The turning head of a soldering machine hangs on a 12 mm shaft in two ball bearings. The lower bearing must be kept from dropping out of its housing.
- The housing's underside is 42 x 43, with four M3 threads on a 31 mm square round the shaft's axis.
- The bearing, 28 mm outside, lies flush with that face.
- Only its outer ring may be touched. The inner ring, 17.1 mm outside, turns with the shaft.
- Load: 40 N from the bearings' preload spring and about 8 N from the head, both downward and steady.
- The part must come off with a hex key, so that the bearings can be changed.
- 300 a year.

A flat plate under the housing is enough. I make it 42 x 42 with 3 mm corners, so nothing stands out beside the housing.

The bore decides whether it works. At 24 mm it overlaps the bearing by 2 mm all round, and stays 3.4 mm clear of the turning inner ring.

Each of the four screws carries 12 N. The ring bears about 9 mm inside the screw circle, so the plate bends with some 110 N mm at each; over a strip 10 wide and 3 thick that is 7 MPa. Thinner would hold, but 3 mm stays flat and keeps the preload even.

With one outline, one bore and four 3.4 mm holes, it is cut complete by laser from 6061 sheet. No hole needs a close fit, so nothing is machined afterwards.

CAD program (CadQuery, mm):

```python
"""R retainer."""

import cadquery as cq

CLEAR = {3: 3.4, 4: 4.5, 5: 5.5, 6: 6.6, 8: 9}

NEMA = {23: dict(side=56.4, holes=47.14, pilot=38.1, shaft=8, reach=21), 17: dict(side=42.3, holes=31, pilot=22, shaft=5, reach=24)}

R_W = 42
RETAINER_T = 3

retainer = (
    cq.Workplane("XY")
    .rect(R_W, R_W)
    .extrude(RETAINER_T)
    .edges("|Z")
    .fillet(3)
    .cut(cq.Workplane("XY").circle(12).extrude(RETAINER_T))
    .cut(
        cq.Workplane("XY")
        .rarray(NEMA[17]["holes"], NEMA[17]["holes"], 2, 2)
        .circle(CLEAR[3] / 2)
        .extrude(RETAINER_T)
    )
)

result = retainer
```
